This piece closes the nose of a small electric aircraft and carries its propeller motor. We need 100 a year.

All positions are from the motor shaft, x across and z up. The motor, 35 mm across, sits behind, and its 5 mm shaft passes through your piece. The motor has four M3 threads, 6.5 mm deep, on a 25 mm circle at 45 degrees, and four air vents on a 23 mm circle at 0 and 90 degrees. The nose opening is lens-shaped: 70 mm wide, 22.7 mm up and 24.7 mm down. A ring bonded inside it takes 2.2 mm tapping screws at x ±21, z ±12. In front turns a 40 mm spinner; its back plate runs 2.8 mm ahead of your front face.

The propeller pulls forward with up to 30 N and twists with 0.6 N m. Cooling air for the motor, and for the controller behind it, must enter here. Motor and piece come out forwards together.

The piece must hold the motor, let air past it and stay clear of the spinner's back plate. It is flat, so I rout it from 3 mm phenolic laminate with a carbide cutter, under dust extraction, and drill the screw holes in the same clamping. A laser would char the resin and give off phenol and formaldehyde.

With 3 mm, M3 x 8 screws reach 5 mm into the motor's 6.5 mm threads. Their low heads, 1.65 mm, stay under the turning plate. The outline is a lens of about 68 x 47 mm that drops into the nose with room all round.

Four 6.5 mm holes lie over the motor's vents. They leave 3.75 mm to the 9 mm shaft hole. Two slots of 9.5 x 16 mm feed the controller; they begin 21.25 mm from the shaft, just outside the spinner's rim.

The ring's screws stand 24.2 mm from the shaft. Each takes 30 / 4 = 7.5 N of pull and 0.6 / (4 x 0.0242) = 6.2 N sideways, which is little for a 2.2 mm screw.

CAD program (CadQuery, mm):

```python
"""Firewall, drawn flat about the motor shaft: x across, y up (the brief's z), z forward, centred on its thickness.
The nose's form, from which the outline is taken, has y aft from the front face and z up."""

import math
import cadquery as cq

SEAM = 185
TIP = 765
LEADING = [(0, -20), (14, -15), (35, 0), (61, 25), (85, 53), (108, 79), (132, 102), (156, 122), (SEAM, 144), (TIP, 543)]
TRAILING = [(0, 566), (30, 562), (63, 552), (96, 539), (128, 527), (160, 519), (190, 516), (226, 518), (260, 525), (300, 536), (TIP, 677)]
HALF_DEPTH = [(0, 51), (22, 48.5), (48, 42.5), (80, 34.5), (115, 27), (150, 22), (SEAM, 19.5), (TIP, 6.5)]
CAMBER = [(0, -4), (70, -1.5), (130, 3), (SEAM, 4.5), (TIP, 1.5)]
NOSE_DROP = [(0, 0), (110, 0), (SEAM, -1), (TIP, -18.5)]  # anhedral and 3 degrees of washout
TAIL_DROP = [(0, 0), (110, 0), (SEAM, -0.7), (TIP, -11.5)]
REFLEX = [(0, 4.1), (60, 3.7), (110, 3.4), (SEAM, 3.6), (TIP, 2.3)]  # how far the mean line sags at two thirds of the chord
CAMBER_END = 0.82  # the share of the chord where the camber dies out
GLUE = 0.15
FIREWALL_T = 3
FIREWALL_SCREWS = (21, 12)
MOTOR_PCD = 25
INLETS = [(side * 26, 0, 9.5, 16, 4.5) for side in (1, -1)]  # beside the spinner
VENT_D = 6.5
VENT_PCD = 23


def faired(rows):
    """A smooth curve through the rows: level on the centre line, straight between the last two."""
    xs, ys = zip(*rows[:-1])
    run = (rows[-1][1] - ys[-1]) / (rows[-1][0] - xs[-1])
    slopes = [0.0] * (len(xs) - 1) + [run]
    for _ in range(50):
        for i in range(1, len(xs) - 1):
            a, b = xs[i] - xs[i - 1], xs[i + 1] - xs[i]
            slopes[i] = (3 * (b * (ys[i] - ys[i - 1]) / a + a * (ys[i + 1] - ys[i]) / b) - b * slopes[i - 1] - a * slopes[i + 1]) / (2 * (a + b))

    def value(x):
        x = abs(x)
        if x >= xs[-1]:
            return ys[-1] + run * (x - xs[-1])
        i = max(k for k, start in enumerate(xs) if start <= x)
        h = xs[i + 1] - xs[i]
        t = (x - xs[i]) / h
        return (1 - t) ** 2 * ((1 + 2 * t) * ys[i] + t * h * slopes[i]) + t * t * ((3 - 2 * t) * ys[i + 1] + (t - 1) * h * slopes[i + 1])
    return value


leading, trailing, half_depth, camber, reflex, nose_drop, tail_drop = map(faired, (LEADING, TRAILING, HALF_DEPTH, CAMBER, REFLEX, NOSE_DROP, TAIL_DROP))


def fullness(s):
    return 2.6 * math.sqrt(s) * (1 - s)


def mould(x, s, side):
    """The height of the mould line at the share s of the chord: side 1 above, -1 below, 0 the mean line."""
    mean = nose_drop(x) + (tail_drop(x) - nose_drop(x)) * s + s * (1 - s) * (camber(x) * 9.2 * (CAMBER_END - s) - reflex(x) * 6.75 * s)
    return mean + side * (GLUE / 2 + half_depth(x) * fullness(s))


def height(x, y, side):
    return mould(x, min(max((y - leading(x)) / (trailing(x) - leading(x)), 0), 1), side)


def nose_section(y, inset=0.0):
    """The nose's outline at y, with room for the glue."""
    half = max(x / 10 for x in range(600) if leading(x / 10) < y - 0.5 - 1.4 * inset)
    steps = [-half * math.cos(math.pi * k / 24) for k in range(25)]
    upper, lower = ([(u, height(u, y, side) - side * (GLUE + inset)) for u in steps[::side]] for side in (1, -1))
    parameters = list(range(len(steps)))
    return (
        cq.Workplane("XY")
        .spline(upper, parameters=parameters)
        .lineTo(*lower[0])
        .spline(lower, parameters=parameters)
        .close()
    )


CLEAR_HOLE = 2.4
MOTOR_HOLE = 3.3

result = (
    nose_section(0, 0.2)
    .extrude(FIREWALL_T / 2, both=True)
    .faces(">Z")
    .workplane(origin=(0, 0, 0))
    .hole(9)
    .polarArray(MOTOR_PCD / 2, 45, 360, 4)
    .hole(MOTOR_HOLE)
    .rarray(2 * FIREWALL_SCREWS[0], 2 * FIREWALL_SCREWS[1], 2, 2)
    .hole(CLEAR_HOLE)
    .polarArray(VENT_PCD / 2, 0, 360, 4)
    .hole(VENT_D)
)

for x, y, width, length, radius in INLETS:
    inlet = cq.Workplane("XY", origin=(x, y, 0)).box(width, length, 2 * FIREWALL_T).edges("|Z").fillet(radius)
    result = result.cut(inlet)
```
